The lower rear member of a printing machine's frame ties two corner posts together and carries part of the machine bed. Sizes count from the middle of its length and from its underside.
- Posts: 63.5 square mild-steel tube, 1,373 apart face to face; the rail's underside is level with their feet.
- Two uprights of the same tube stand on it at 290 left and right, each bringing down up to 1,000 N.
- A 0.9 mm steel floor sheet meets its inner face 6 above the underside.
- Two removable covers lie on its outer face. Their M4 screws come at -640, -170, 300, 400 and 640, all 31.75 up, and are undone for service.
- Indoors, with ink and solvent about.
- 60 a year.

The rail meets 63.5 tube at both ends and on top, so I use the same section: mild-steel square tube, sawn to 1,373 and welded in. A 2 mm wall is enough. With the ends taken as free, the moment is 1,000 N x 396.5 mm = 397 N m, and the section modulus of 9,460 mm³, with the corners' radii taken off, gives 42 MPa.

The corners have a 4 mm radius, so the floor sheet at 6 mm lands on flat wall.

Two millimetres holds fewer than three turns of M4, too few for covers that come off often. The outer face therefore gets five 6.1 mm holes for rivet nuts, each with a small chamfer so that the nut's head lies flush under the cover. They sit at mid-height, where vertical bending puts no stress in the wall.

The model, in build123d:

```python
"""Rear base rail, drawn along x about the middle of its section: its underside is at z = -31.75, its outer face at y = 31.75."""

from build123d import *

X, Y, Z = Vector(1, 0, 0), Vector(0, 1, 0), Vector(0, 0, 1)
SIDES = (-1, 1)


def pair(size, centre=0):
    """Two values, size apart."""
    return centre - size / 2, centre + size / 2


def row(count, pitch, centre=0):
    return [centre + (k - (count - 1) / 2) * pitch for k in range(count)]


def grid(us, vs):
    return [(u, v) for u in us for v in vs]


def shifted(spots, du, dv=0):
    return [(u + du, v + dv) for u, v in spots]


CLEARANCE = {3: 3.4, 4: 4.5, 5: 5.5, 6: 6.6, 8: 9, 10: 11, 12: 13.5}
COUNTERBORE = {3: 6.5, 4: 8, 5: 9.5, 6: 11, 8: 15, 10: 18}
RIVET_NUT = {4: dict(hole=6.1, grip=2, length=10.5), 6: dict(hole=9.1, grip=3, length=15)}
LEAD_IN = 0.5
WIDTH, FRAME_TOP, FRAME_FOOT, DECK_Z = 1500, 2007, 90, 830
DEPTH = 2100  # the rear bay takes the same pair of doors as the front
TUBE = 63.5
WALL = 2
SPAN = WIDTH - 2 * TUBE
BAY = DEPTH - SPAN - 3 * TUBE
POST_X = (WIDTH - TUBE) / 2
MIDDLE_Y = BAY + 1.5 * TUBE
REAR_Y = DEPTH - TUBE / 2
REAR_BAY_Y = (MIDDLE_Y + REAR_Y) / 2
BASE_Z = FRAME_FOOT + TUBE / 2
BAR_W, BAR_H = 50.8, 25.4
GIRDER_X = 290
CRUSH_HOLE = 16
ROOF_SCREWS = row(4, 400)
SHORT_SCREWS = pair(400)
COVER_SCREWS, REAR_SCREWS, INLET_SCREWS = row(4, 400), (-640, -170, 300), (400, 640)
CURTAIN_X = 714
CURTAIN_Z = 1365
CURTAIN_SCREWS = grid([19], pair(700))
DECK_SCREWS = pair(66)
REAR_DECK_SCREWS = row(3, 600)
DRIP_X = 216
DOOR_GAP = 2
DOOR_FOOT, DOOR_TOP = DECK_Z + 16, FRAME_TOP - TUBE - 5.5
DOOR_Z = (DOOR_TOP + DOOR_FOOT) / 2
HINGE_ZS = pair(860)
HINGE_REACH = 16
HINGE_HOLES = pair(30)
HINGE_ON_POST = TUBE / 2 + DOOR_GAP / 2 - HINGE_REACH
CATCH_OFFSET, CATCH_HOLES = 33, pair(32)
CATCH_PAIR = [s * CATCH_OFFSET + u for s in SIDES for u in CATCH_HOLES]
BED_Z = 725
BED_T = 12
SHIM_T = 2
GIRDER_TOP = BED_Z - BED_T - SHIM_T
GIRDER_Z = GIRDER_TOP - TUBE / 2
CHAIN_SCREWS = grid((12, 32), [0])
HOSE_X = -352
HOSE_CHAIN_YS = (1173, 1540)
SHELF_X = -GIRDER_X - (TUBE + BAR_W) / 2
BACKPLATE_Z = 390
BACKPLATE_ZS = pair(400)
GROMMET_HOLE = 14
BLOWER_X = -440
BLOWER_FEET = (pair(200), pair(120))
STANDING = (Align.CENTER, Align.CENTER, Align.MIN)


def on_x(x, spots):
    return [Vector(x, u, v) for u, v in spots]


def on_y(y, spots):
    return [Vector(u, y, v) for u, v in spots]


def on_z(z, spots):
    return [Vector(u, v, z) for u, v in spots]


def boss(points, way, d, length, mode=Mode.ADD):
    """A cylinder from each point along way."""
    with Locations(*[Plane(p, z_dir=way).location for p in points]):
        Cylinder(d / 2, length, align=STANDING, mode=mode)


def drill(points, way, d, depth):
    boss(points, way, d, depth, Mode.SUBTRACT)


def seat(points, way, d, depth):
    """A bore that locates something, with a lead-in."""
    drill(points, way, d, depth)
    with Locations(*[Plane(p, z_dir=way).location for p in points]):
        Cone(d / 2 + LEAD_IN, d / 2, LEAD_IN, align=STANDING, mode=Mode.SUBTRACT)


def clear(points, way, m, depth, sink=0):
    """Clearance holes for screws of size m, counterbored sink deep."""
    drill(points, way, CLEARANCE[m], depth)
    if sink:
        drill(points, way, COUNTERBORE[m], sink)


def tube_section(plane, w=TUBE, h=TUBE, wall=WALL):
    with BuildSketch(plane) as section:
        RectangleRounded(w, h, 2 * wall)
        RectangleRounded(w - 2 * wall, h - 2 * wall, wall, mode=Mode.SUBTRACT)
    return section.sketch


def post_nuts(front=(), left=()):
    """The hinges' places in a post's -y and -x faces, toward the edges named."""
    heights = [DOOR_Z - FRAME_FOOT + z + v for z in HINGE_ZS for v in HINGE_HOLES]
    return [(on_face(-TUBE / 2, grid([s * HINGE_ON_POST for s in edges], heights)), way, 4) for on_face, edges, way in ((on_y, front, Y), (on_x, left, X)) if edges]


def curtain_nuts(inward):
    """The light curtain's places in a front post's +y face."""
    return [(on_y(TUBE / 2, [(inward * (POST_X - CURTAIN_X + u), CURTAIN_Z - FRAME_FOOT + v) for u, v in CURTAIN_SCREWS]), -Y, 4)]


def rail_nuts(top=(), under=(), outside=(), h=TUBE, m=4):
    """Places along a rail's top, underside and +y face."""
    return [([X * x - way * (h / 2) for x in xs], way, m) for xs, way in ((top, -Z), (under, Z), (outside, -Y)) if xs]


TUBE_NUTS = {
    "Front left post": post_nuts(front=[1]) + curtain_nuts(1),
    "Front right post": post_nuts(front=[-1]) + curtain_nuts(-1),
    "Middle post": post_nuts(front=SIDES),
    "Rear post": post_nuts(front=[1], left=[1]),
    "Head rail": rail_nuts(top=ROOF_SCREWS, under=CATCH_PAIR),
    "Short head rail": rail_nuts(top=SHORT_SCREWS, under=[CATCH_OFFSET - BAY / 2 + u for u in CATCH_HOLES]),
    "Base rail": rail_nuts(outside=COVER_SCREWS),
    "Short rail": rail_nuts(outside=SHORT_SCREWS),
    "Wire sill": rail_nuts(outside=SHORT_SCREWS),
    "Sill": rail_nuts(top=CATCH_PAIR, outside=COVER_SCREWS),
    "Rear sill": rail_nuts(top=REAR_DECK_SCREWS, outside=REAR_SCREWS + INLET_SCREWS),
    "Rear base rail": rail_nuts(outside=REAR_SCREWS + INLET_SCREWS),
    "Panel upright": rail_nuts(under=[BACKPLATE_Z + z - (GIRDER_Z + BASE_Z) / 2 for z in BACKPLATE_ZS]),
    "Deck bar": rail_nuts(top=DECK_SCREWS, h=BAR_H),
    "Blower bar": rail_nuts(top=[BLOWER_X + u for u in BLOWER_FEET[0]], h=BAR_H, m=6),
    "Bearer": rail_nuts(top=pair(2 * DRIP_X), m=6),
    "Chain shelf": [(on_z(BAR_H / 2, shifted(CHAIN_SCREWS, HOSE_CHAIN_YS[0] - REAR_BAY_Y, SHELF_X - HOSE_X)), -Z, 4)],
}
length = SPAN
w = TUBE
h = TUBE
wall = WALL
nuts = TUBE_NUTS["Rear base rail"]
bolts = ()
wires = ()

with BuildPart() as part:
    extrude(tube_section(Plane.YZ, w, h, wall), length / 2, both=True)
    for points, way, m in nuts:
        seat(points, way, RIVET_NUT[m]["hole"], wall)
    if bolts:
        clear(on_z(h / 2, grid(bolts, [0])), -Z, 10, wall)
        drill(on_z(-h / 2, grid(bolts, [0])), Z, CRUSH_HOLE, wall)
    if wires:
        drill(on_z(h / 2, wires), -Z, GROMMET_HOLE, h)

result = part.part
```
